At the end of a 50 mm square beam, one part has to carry a torch lifter, its motor and a gas manifold, 60 N in all, plus 150 N when the lifter stalls. From the beam's middle (y, z), the beam has M5 threads at y −8 and 18, z ±18 mm. On the beam's side sits a gear motor with its axis at (−35, 50), a 22 mm boss 2.5 mm high and four M3 threads on a 28 mm circle; its 15 mm pinion hub passes through. On the outer side the lifter housing lies flat over y −76 to −2, z 25 to 75, with M5 screws at (−34, 31) and (−34, 69) and 3 mm dowels at (−64, 36) and (−64, 66). The manifold lies flat over y 4 to 94, z 1 to 33, with M5 screws at y 10 and 37, z 6.5 and 27.5. Its nearest gas union, 16.2 mm across corners, points back at (52, 17). The hose nut on that union is 17.3 mm across corners and starts 7.5 mm behind the manifold's flat face. Make 300 a year.

Both sides carry flat units, so this is a plate: 10 mm 6061-T6, laser-cut, then machined only at holes and seats. Ten millimetres hold a 5.2 mm counterbore for the beam's M5 heads with 4.8 mm left beneath. The heads must be sunk, because the manifold covers one of them. The M3 heads of the motor lie 3.5 mm deep under the lifter housing for the same reason.

The motor's boss sits in a 22.1 mm seat, 3 mm deep, bored from the beam's side. A 17 mm hole lets the pinion's hub through. Two dowel holes fix the lifter housing to that axis, so the gear mesh doesn't depend on screw clearance.

The outline wraps round these fixings and leaves out the corners between them. It ends at y 42, and the manifold overhangs it there. The hose nut sets this edge, because it is wider than the gas union and reaches 2.5 mm into the plate's thickness. An edge at y 43 would clear the union by 0.9 mm, but the nut's corners by only 0.3 mm. The manifold can shift 0.25 mm in its 5.5 mm screw holes, and a laser-cut edge varies by 0.1 mm or more, so the nut could rub and feel tight before its gas joint seals. The edge at y 42 gives the nut 1.3 mm and leaves 2.5 mm of metal beside the M5 threads at y 37.

The part in OpenSCAD (millimetres):

```openscad
// Head plate.

$fn = 96;
eps = 0.01;

MODULE = 1;
LIFT_TEETH = 18;
CLEAR_3 = 3.4;
CLEAR_5 = 5.5;
COUNTERBORE_3 = 6.5;
COUNTERBORE_5 = 9.5;
LEAD_IN = 0.5;
BASE_SINK = 5.2;
BEAM_PORTS = [for (y = [-8, 18], z = [-18, 18]) [y, z]];
HEAD_T = 10;
HEAD_OUTLINE = [[-25, -25], [27, -25], [42, -4], [42, 40], [-10, 76], [-69, 76], [-69, 25], [-45, 25], [-25, 5]];  // the hose nut turns beside the edge at y 42
HEAD_R = 4;
LIFT_MOTOR = [-35, 50];
GEARBOX_BOSS = 22;
GEARBOX_PCD = 28;
LIFT_HUB_D = 15;
BAR_D = 20;
BAR_OFFSET = BAR_D / 2 - MODULE + LIFT_TEETH * MODULE / 2;
HOUSING_SCREWS = [[19, -19], [19, 19]];
HOUSING_DOWELS = [[-11, -14], [-11, 16]];
LINE_Z = 17;
MANIFOLD_SCREW_YS = [10, 37];
MANIFOLD_SCREW_SPAN = 21;
DOWEL_PRESS = 0.03;

function polar(r, angle) = [r * cos(angle), r * sin(angle)];

GEARBOX_POINTS = [for (k = [0:3]) polar(GEARBOX_PCD / 2, 45 + 90 * k)];
MANIFOLD_SCREWS = [for (y = MANIFOLD_SCREW_YS, j = [-1, 1]) [y, LINE_Z + j * MANIFOLD_SCREW_SPAN / 2]];
bar = [LIFT_MOTOR[0] - BAR_OFFSET, LIFT_MOTOR[1]];
through = HEAD_T + eps;

// Places a cutter at each point on the right face.
module face(points, at = [0, 0]) {
    for (p = points)
        translate([at[0] + p[0], at[1] + p[1], HEAD_T])
            children();
}

// Hole down from a face at z = 0.
module hole(d, depth) {
    translate([0, 0, -depth])
        cylinder(d = d, h = depth + eps);
}

module lead_in(d, size = LEAD_IN) {
    translate([0, 0, -size])
        cylinder(r1 = d / 2, r2 = d / 2 + size + eps, h = size + eps);
}

// Reamed or bored hole with a lead-in.
module seat(d, depth) {
    hole(d, depth);
    lead_in(d);
}

module counterbore(clear, head, sink) {
    hole(clear, through);
    hole(head, sink);
}

module outline() {
    offset(r = HEAD_R) offset(delta = -HEAD_R)
        offset(r = -HEAD_R) offset(delta = HEAD_R)
            polygon(HEAD_OUTLINE);
}

// Drawn flat, then stood up with its thickness along x.
rotate([90, 0, 90])
difference() {
    linear_extrude(HEAD_T) outline();
    face(BEAM_PORTS) counterbore(CLEAR_5, COUNTERBORE_5, BASE_SINK);
    face(GEARBOX_POINTS, LIFT_MOTOR) counterbore(CLEAR_3, COUNTERBORE_3, 3.5);
    face([LIFT_MOTOR]) hole(LIFT_HUB_D + 2, through);
    translate(LIFT_MOTOR) mirror([0, 0, 1]) seat(GEARBOX_BOSS + 0.1, 3);
    face(HOUSING_SCREWS, bar) hole(5, through);
    face(HOUSING_DOWELS, bar) seat(3 - DOWEL_PRESS, through);
    face(MANIFOLD_SCREWS) hole(5, through);
}
```
